Each foot of our desktop robot ends in a thin metal plate, and bare metal on a school table will not do. Design the layer between plate and table. It is glued to the plate.

The plate is 40 x 89 with 10 mm corner radii and 1.2 mm of aluminium. From its middle, four screw heads stand out below at x −9.5 and −0.5, y −18.5 and 21.5. They are 3.5 across and 0.6 high, and a screwdriver must reach them with the layer in place. The other foot is the mirror image.

The robot weighs 1.0 kg. It walks, and it turns by sliding its feet, so the surface must grip without sticking and must not mark the table. The foot should bear right out to the plate's edge. 400 a year.

Rubber would grip too well for a robot that slides its feet to turn, so I take a hard plastic, ABS, cut flat from sheet. Whether its friction suits both walking and turning has to be tried on real tables.

The outline follows the plate, 40 x 89 mm with 10 mm corners, so the foot bears out to its edge. Two slots, each 5.5 mm wide with ends centred on a pair of heads, go right through. They leave 1 mm round each head and let a screwdriver in from below.

The 5 mm thickness keeps the heads 4.4 mm off the table. It also stiffens the foot: by E x t³ the sole counts 2.3 x 125 = 290 against 70 x 1.7 = 120 for the aluminium, so the thin plate bends far less at toe and heel.

Both faces are plain, so the same piece turned over fits the other foot.

The part in FreeCAD (millimetres):

```python
"""Sole."""

import FreeCAD as App
import Part
from FreeCAD import Vector

ROLL_FORK_HOLES = [(x, y) for x in (-4.5, 4.5) for y in (-20, 20)]
SOLE_POCKET = 5.5
FOOT_L, FOOT_W, FOOT_R, SOLE_T = 89, 40, 10, 5
FOOT_OFFSET = (5, -1.5)  # from the middle of the four screws (ROLL_FORK_HOLES) to the plate's middle
FOOT_HOLES = [(x - FOOT_OFFSET[0], y - FOOT_OFFSET[1]) for x, y in ROLL_FORK_HOLES]


def slot(x, y, length, width, height):
    """A slot along x, centred on (x, y), with length between the centres of its ends."""
    a, r = length / 2, width / 2
    edges = [
        Part.LineSegment(Vector(x - a, y - r, 0), Vector(x + a, y - r, 0)),
        Part.Arc(Vector(x + a, y - r, 0), Vector(x + a + r, y, 0), Vector(x + a, y + r, 0)),
        Part.LineSegment(Vector(x + a, y + r, 0), Vector(x - a, y + r, 0)),
        Part.Arc(Vector(x - a, y + r, 0), Vector(x - a - r, y, 0), Vector(x - a, y - r, 0)),
    ]
    return Part.Face(Part.Wire([e.toShape() for e in edges])).extrude(Vector(0, 0, height))


sole = Part.makeBox(FOOT_W, FOOT_L, SOLE_T, Vector(-FOOT_W / 2, -FOOT_L / 2, 0))
sole = sole.makeFillet(FOOT_R, [e for e in sole.Edges if abs(e.Length - SOLE_T) < 1e-6])
for y in {y for _, y in FOOT_HOLES}:
    sole = sole.cut(slot(-FOOT_OFFSET[0], y, 2 * ROLL_FORK_HOLES[-1][0], SOLE_POCKET, SOLE_T))  # room for the screw heads

result = sole
Part.show(result)
```
